Design the link between a crank and a wing rocker in a flapping toy.

- It joins two parallel steel pins whose axes are 11.0 mm apart.
- Both journals are 1.4 mm in diameter and 1.5 mm long, between a boss face 2.5 mm across and a pin head 2.1 mm across. Leave about 0.3 mm of end play.
- One pin circles at 20 rev/s; the other rocks.
- The force reverses with every stroke: 7 N in flight, and 20 N for an instant if someone holds a wing at mid stroke.
- Greased once at assembly and never again; runs last 25 seconds at most.
- 400,000 a year, at the lowest cost.

The link is its own bearing, which saves bushes, so it is moulded in acetal. The journals' length less the end play makes it 1.2 mm thick.

The bores are 1.48 mm, giving 0.08 mm of play, with a chamfer on the side where the pins enter. At 7 N the bearing pressure is 7/(1.4 × 1.1) = 4.5 MPa, at a sliding speed of π × 1.4 × 20 = 88 mm/s. Grease and short runs should cope; wear is to be tested.

Eyes 3 mm across leave 0.76 mm round each bore. The shank, 1.3 mm wide, is the smallest section: 20 N on 1.56 mm² is 13 MPa. In compression it would buckle at about 40 N, twice that load. Fillets of 1 mm blend the shank into the eyes.

The model, in build123d:

```python
"""Rod."""

from build123d import *

RUN_FIT = 0.08  # of all plain bearings
PIN_PLAY = 0.3  # each pin's journal is so much longer than the rod's thickness, which may scatter
MOUTH = 0.1
ROD_T = 1.2
ROD_W = 1.3
EYE_D = 3
ROD_PIN = (1.4, ROD_T + PIN_PLAY, 1, 3)
ROD_L = 11


def bore(diameter, depth):
    """A hole down from z = 0, with a chamfered mouth."""
    r = diameter / 2
    with BuildPart(mode=Mode.PRIVATE) as hole:
        with BuildSketch(Plane.XZ):
            Polygon((0, -depth), (r, -depth), (r, -MOUTH), (r + MOUTH, 0), (0, 0), align=None)
        revolve(axis=Axis.Z)
    return hole.part


with BuildPart() as rod:
    with BuildSketch():
        with Locations((0, 0), (ROD_L, 0)):
            Circle(EYE_D / 2)
        Rectangle(ROD_L, ROD_W, align=(Align.MIN, Align.CENTER))
        fillet([v for v in vertices() if abs(abs(v.Y) - ROD_W / 2) < 0.01], 1)
    extrude(amount=ROD_T)
    with Locations((0, 0, ROD_T), (ROD_L, 0, ROD_T)):
        add(bore(ROD_PIN[0] + RUN_FIT, ROD_T), mode=Mode.SUBTRACT)

result = rod.part
```
